- The part closes a small gearbox from above, holds its motor and takes the thrust of a lead screw.
- Datum: screw axis, top face of the gearbox base. The base measures 26.9 x 14.4 mm, from x -19.2 to 7.7, with M2 threads at x -17.2 and 5.7, y ±5.2.
- A thrust ball bearing, 10 mm outside and 4 mm high, starts at the datum. A 5 mm tube turns through it and runs above in a plain bush, 7 mm outside and 3 mm long.
- The gear motor stands at x -10, shaft down. Its face is 10 mm along x and 12 mm along y, with a 4 mm boss and M1.6 threads, 1.5 mm deep, at y ±4.5. The 10 mm shaft must reach a pinion's set screw 4.8 mm below the datum.
- Cable cores pass the middle of the rear upper edge.
- Landing load: 300 N upward on the bearing. Two a year.

The tube wants a tall support and the motor a low seat, so the cap has two levels. It is milled from aluminium 6061-T6 with the base's outline.

- **High part, 7 mm:** a 10.05 mm seat, 4 mm deep, holds the bearing from below. A 7 mm H7 bore in the remaining 3 mm takes the bush. Round the bearing's edge, less what the step and the notch take away, 300 N shears about 80 mm² at 4 MPa.
- **Low part, 4.5 mm:** at this height the shaft reaches 5.5 mm below the datum, past the middle of the pinion's set screw. The step at x -4.8 clears the motor by 0.2 mm.
- **Motor screws:** they come from below, in counterbores 2.8 mm deep. With 1.7 mm of metal left, an M1.6 x 3 screw enters the motor by 1.3 mm and does not bottom.
- **Rear edge:** a notch 5 mm wide, 3 mm long and 1.5 mm deep gives the cores room.

The part in build123d (millimetres):

```python
"""Drive cap. Its motor face, on the low part, is the N20's: a boss of 4 between two M1.6 at 9."""

from build123d import *

LEAD_IN = 0.3
WELL_R = 1.6
MODULE = 0.5
TEETH = 20
GEAR_X = -MODULE * TEETH
THRUST_H = 4
THRUST_SEAT = 10.05
DRIVE_FRONT, DRIVE_REAR, DRIVE_W = -19.2, 7.7, 14.4
DRIVE_SCREWS = [(x, y) for x in (DRIVE_FRONT + 2, DRIVE_REAR - 2) for y in (2 - DRIVE_W / 2, DRIVE_W / 2 - 2)]
CAP_BUSH_D, CAP_BUSH_L = 7, 3  # plain bush 5 x 7 x 3
CAP_H, CAP_LOW, CAP_STEP, CAP_HOLE = THRUST_H + CAP_BUSH_L, 4.5, -4.8, 2.2
CAP_NOTCH_L, CAP_NOTCH_W, CAP_NOTCH_H = 3, 5, 1.5  # room for the cores that leave the tilt motor's plug
N20_APART = 9
N20_SEAT, N20_CLEAR, N20_HEAD, N20_SINK = 4.1, 1.8, 3.5, 2.8


def drive_outline():
    with BuildSketch() as outline:
        with Locations(((DRIVE_FRONT + DRIVE_REAR) / 2, 0)):
            RectangleRounded(DRIVE_REAR - DRIVE_FRONT, DRIVE_W, WELL_R)
    return outline.sketch


def cap_notch():
    """Across the drive cap's upper rear edge."""
    with BuildSketch() as notch:
        with Locations((DRIVE_REAR, 0)):
            RectangleRounded(2 * CAP_NOTCH_L, CAP_NOTCH_W, WELL_R)
    return notch.sketch


with BuildPart() as cap:
    extrude(drive_outline(), amount=CAP_H)
    with Locations((CAP_STEP, 0, CAP_LOW)):
        Box(-DRIVE_FRONT, DRIVE_W, CAP_H, align=(Align.MAX, Align.CENTER, Align.MIN), mode=Mode.SUBTRACT)
    with Locations(Rot(180, 0, 0)):
        CounterSinkHole(THRUST_SEAT / 2, THRUST_SEAT / 2 + LEAD_IN, THRUST_H, 90)
        Hole(CAP_BUSH_D / 2, CAP_H)  # H7
        with Locations((GEAR_X, 0)):
            Hole(N20_SEAT / 2, CAP_H)
            with GridLocations(0, N20_APART, 1, 2):
                CounterBoreHole(N20_CLEAR / 2, N20_HEAD / 2, N20_SINK, CAP_H)
        with Locations(*DRIVE_SCREWS):
            Hole(CAP_HOLE / 2, CAP_H)
    chamfer(cap.edges().group_by(Axis.Z)[-1].filter_by(GeomType.CIRCLE).sort_by(SortBy.RADIUS)[-1], LEAD_IN)
    extrude(Plane.XY.offset(CAP_H) * cap_notch(), amount=-CAP_NOTCH_H, mode=Mode.SUBTRACT)

result = cap.part
```
